Output shaft of a small servo, 1.1 N m at stall, with 110 N of side pull. Datum: upper face of the lower bearing, z = 0.

- Bearings: bore 3, z -3 to 0, inner ring 4.3 across; bore 5, z 6.45 to 8.95.
- Driving pinion: 8 teeth, module 0.3, 25 degrees, profile shift +0.45, 6.3 away, z 1.75 to 4.9. Reduction above 4.
- Room wall 5.4 from the axis, 4.7 below z 1.65.
- On the pinion's side one gear comes to 2.68 below z 1.55, another to 1.635 from z 4.9 to 6.
- Stop lugs 3.7 off the centre line, up to z 1.65, for a 2 mm wide stop.
- Sensor slot 1.58 x 2.65, from z -3.8 down 2.5.
- Horn: 25-tooth spline, 4.9 over teeth, z 9.25 to 12.75; M2.5 screw.
- 5,000 a year; no hob or pot broach suits the spline.

One piece of 16MnCr5 joins wheel, stop, spline and sensor drive, so no joint adds lash. It is turned in one chucking, then milled, broached, hobbed and case-hardened, and both journals are ground.

The pinion's distance gives 34 teeth, 4.25 to 1. They are 3 mm wide and 10.56 over the tips, 0.12 from the wall.

Above the wheel the shaft narrows to 3.1 to let the other gear pass. This neck carries the full torque at 188 MPa in shear, and the screw's hole ends above it. A thin collar over it faces the upper bearing.

The stop is a finger under the wheel, 2 wide and 4.55 long. It clears the wall at 4.7 by 0.15 and has 1.7 radii at its root.

A rotary broach, pushed over the shaft's end, cuts the whole spline in one stroke; it stops in a groove 4.3 across, which takes the chips. At the bottom, two flats 1.6 apart fill the sensor's slot without play.

CAD program (CadQuery, mm):

```python
"""Output gear."""

import cadquery as cq
from math import acos, cos, pi, radians, sin, sqrt, tan


class Teeth:
    """Involute spur teeth; the addendum is in modules, and the backlash comes off each tooth's thickness."""

    def __init__(self, count, shift, addendum, pressure_angle=25, backlash=0.006):
        self.count = count
        self.shift = shift
        self.addendum = addendum
        self.pressure_angle = pressure_angle
        self.backlash = backlash

    @property
    def pitch_d(self):
        return MODULE * self.count

    @property
    def tip_d(self):
        return self.pitch_d + 2 * MODULE * (self.addendum + self.shift)

    @property
    def root_d(self):
        return self.pitch_d - 2 * MODULE * (1.25 - self.shift)


class Cluster:
    """A wheel pressed on the turned-down tooth ends of its pinion."""

    def __init__(self, wheel, pinion, pilot_d, seat_d, seat_l, pinion_face, nose_l, hub_l=0):
        self.wheel = wheel
        self.pinion = pinion
        self.pilot_d = pilot_d
        self.seat_d = seat_d
        self.seat_l = seat_l
        self.pinion_face = pinion_face
        self.nose_l = nose_l
        self.hub_l = hub_l

    @property
    def length(self):
        return self.nose_l + self.seat_l + self.pinion_face + self.hub_l


class Bearing:
    def __init__(self, bore, outside, width, ring_t):
        self.bore = bore
        self.outside = outside
        self.width = width
        self.ring_t = ring_t


BOTTOM_H = 8
BODY_H = 11
DECK_LEVEL = BOTTOM_H + BODY_H
LEAD_IN = 0.2
MODULE = 0.3
FIRST = Cluster(Teeth(23, -0.55, 1.1, backlash=0.03), Teeth(8, 0.75, 0.75, 20), pilot_d=2.3, seat_d=2.9, seat_l=0.5, pinion_face=0.8, nose_l=0.05)
THIRD = Cluster(Teeth(30, -0.5, 1.05), Teeth(8, 0.45, 0.85), pilot_d=2.15, seat_d=2.7, seat_l=1.1, pinion_face=3.15, nose_l=0.15, hub_l=0.2)
OUTPUT_TEETH = Teeth(34, -0.45, 1.05)
ROOT_RISE = 0.07  # the tooth roots are rounded over this height
END_PLAY = 0.1
OUTPUT_END_PLAY = 0.05
TOOTH_GAP = 0.25  # along the axis, between the first pinion's teeth and the output's, which overlap and must not mesh
BUSH_FLANGE_T = 0.2
SUNK = 0.75  # from the case's deck down to the lower bearing's upper face, which is z = 0 of this part
SUNK_LEVEL = DECK_LEVEL - SUNK
FIRST_LEVEL = SUNK_LEVEL + BUSH_FLANGE_T
THIRD_LEVEL = FIRST_LEVEL + FIRST.length
GEARS_TOP = THIRD_LEVEL + THIRD.length
CEILING_LEVEL = GEARS_TOP + END_PLAY + BUSH_FLANGE_T
FINGER_W, FINGER_R, FINGER_FROM, FINGER_ROOT_R = 2, 4.55, 0.15, 1.7
LOWER_BEARING, UPPER_BEARING = Bearing(3, 7, 3, 0.65), Bearing(5, 9, 2.5, 0.5)
SPLINE_D, SPLINE_TEETH, SPLINE_DEPTH = 4.9, 25, 0.25
SPLINE_LEVEL, SPLINE_L, SPLINE_CHAMFER = 31, 3.5, 0.45
SPLINE_TO = SPLINE_LEVEL - SUNK_LEVEL
SPLINE_FROM = SPLINE_TO - SPLINE_L
RUN_OUT_D, RUN_OUT_W, JOURNAL_CHAMFER = 4.3, 0.5, 0.1  # a groove under the spline takes the broach's chips
HORN_SCREW_D = 2.5
HORN_MOUTH = 0.15
HORN_DRILL_D, HORN_TAP_DEPTH, HORN_DRILL_DEPTH = 2.05, 4, 5
KEY_D, KEY_FLATS, KEY_L = 2.6, 1.6, 2.8
SHOULDER_D, NECK_D, COLLAR_D, COLLAR_T = 4, 3.1, 5.7, 0.25
COLLAR_TOP = CEILING_LEVEL - OUTPUT_END_PLAY - SUNK_LEVEL
OUTPUT_WHEEL_FROM, OUTPUT_FACE = THIRD_LEVEL + TOOTH_GAP - SUNK_LEVEL, 3
DRILL_POINT = 140


def tooth_outline(workplane, teeth):
    """All teeth of a gear, one of them on +x."""
    angle = radians(teeth.pressure_angle)
    base_r, root_r, tip_r = teeth.pitch_d / 2 * cos(angle), teeth.root_d / 2, teeth.tip_d / 2
    thickness = MODULE * (pi / 2 + 2 * teeth.shift * tan(angle)) - teeth.backlash

    def polar(r, turn):
        return (r * cos(turn), r * sin(turn))

    def flank(r, middle, side):
        roll = acos(min(base_r / r, 1))
        return polar(r, middle + side * (thickness / teeth.pitch_d + tan(angle) - angle - tan(roll) + roll))

    fillet_r, step = root_r + ROOT_RISE, 2 * pi / teeth.count
    foot_r = max(base_r, fillet_r)
    middle_r = (foot_r + tip_r) / 2
    outline = workplane.moveTo(*flank(fillet_r, 0, -1))
    for middle in (k * step for k in range(teeth.count)):
        if foot_r > fillet_r:
            outline = outline.lineTo(*flank(foot_r, middle, -1))
        outline = (
            outline.threePointArc(flank(middle_r, middle, -1), flank(tip_r, middle, -1))
            .threePointArc(polar(tip_r, middle), flank(tip_r, middle, 1))
            .threePointArc(flank(middle_r, middle, 1), flank(foot_r, middle, 1))
        )
        if foot_r > fillet_r:
            outline = outline.lineTo(*flank(fillet_r, middle, 1))
        outline = outline.threePointArc(polar(root_r, middle + step / 2), flank(fillet_r, middle + step, -1))
    return outline.close()


def finger_hub(height):
    """The output's hub under the wheel, with the stop finger on +x."""
    finger_x = sqrt(FINGER_R**2 - (FINGER_W / 2) ** 2)
    finger = (
        cq.Workplane("XY")
        .moveTo(0, -FINGER_W / 2)
        .lineTo(finger_x, -FINGER_W / 2)
        .threePointArc((FINGER_R, 0), (finger_x, FINGER_W / 2))
        .lineTo(0, FINGER_W / 2)
        .close()
        .extrude(height)
    )
    return (
        cq.Workplane("XY")
        .circle(SHOULDER_D / 2)
        .extrude(height)
        .union(finger)
        .edges("|Z")
        .filter(lambda e: 0 < e.Center().x < SHOULDER_D / 2 - 0.01)
        .fillet(FINGER_ROOT_R)
    )


key_top, journal_top = -LOWER_BEARING.width, SPLINE_FROM - RUN_OUT_W
lower_r, upper_r = LOWER_BEARING.bore / 2, UPPER_BEARING.bore / 2
shaft = (
    cq.Workplane("XZ")
    .polyline([
        (0, key_top - KEY_L), (KEY_D / 2 - LEAD_IN, key_top - KEY_L), (KEY_D / 2, key_top - KEY_L + LEAD_IN), (KEY_D / 2, key_top),
        (lower_r, key_top + LEAD_IN), (lower_r, 0), (SHOULDER_D / 2, 0), (SHOULDER_D / 2, OUTPUT_WHEEL_FROM),
        (NECK_D / 2, OUTPUT_WHEEL_FROM), (NECK_D / 2, COLLAR_TOP - COLLAR_T), (COLLAR_D / 2, COLLAR_TOP - COLLAR_T), (COLLAR_D / 2, COLLAR_TOP),
        (upper_r, COLLAR_TOP), (upper_r, journal_top - JOURNAL_CHAMFER), (upper_r - JOURNAL_CHAMFER, journal_top),
        (RUN_OUT_D / 2, journal_top), (RUN_OUT_D / 2, SPLINE_FROM), (SPLINE_D / 2, SPLINE_FROM),
        (SPLINE_D / 2, SPLINE_TO - SPLINE_CHAMFER), (SPLINE_D / 2 - SPLINE_CHAMFER, SPLINE_TO), (0, SPLINE_TO),
    ])
    .close()
    .revolve(360, (0, 0, 0), (0, 1, 0))
)
wheel = tooth_outline(cq.Workplane("XY", origin=(0, 0, OUTPUT_WHEEL_FROM)), OUTPUT_TEETH).extrude(OUTPUT_FACE)
hub = finger_hub(OUTPUT_WHEEL_FROM - FINGER_FROM).translate((0, 0, FINGER_FROM))
spline_grooves = (
    cq.Workplane("XY", origin=(0, 0, SPLINE_FROM))
    .polarArray(SPLINE_D / 2, 0, 360, SPLINE_TEETH)
    .polygon(4, 2 * SPLINE_DEPTH)
    .extrude(SPLINE_L)
)

# Two flats with a lead-in turn the potentiometer
flat, key_end = KEY_FLATS / 2, key_top - KEY_L
key_flats = (
    cq.Workplane("YZ")
    .polyline([(flat - LEAD_IN, key_end), (KEY_D, key_end), (KEY_D, key_top), (flat, key_top), (flat, key_end + LEAD_IN)])
    .close()
    .extrude(KEY_D, both=True)
    .mirror("XZ", union=True)
)

tip = HORN_DRILL_D / 2 / tan(radians(DRILL_POINT / 2))
horn_drill = (
    cq.Workplane("XZ", origin=(0, 0, SPLINE_TO))
    .polyline([(0, 0), (HORN_DRILL_D / 2, 0), (HORN_DRILL_D / 2, -HORN_DRILL_DEPTH), (0, -HORN_DRILL_DEPTH - tip)])
    .close()
    .revolve(360, (0, 0, 0), (0, 1, 0))
)

result = (
    shaft.union(wheel)
    .union(hub)
    .cut(spline_grooves)
    .cut(key_flats)
    .faces(">Z")
    .workplane(origin=(0, 0, SPLINE_TO))
    .cskHole(HORN_SCREW_D, HORN_SCREW_D + 2 * HORN_MOUTH, 90, depth=HORN_TAP_DEPTH)
    .cut(horn_drill)
)
```
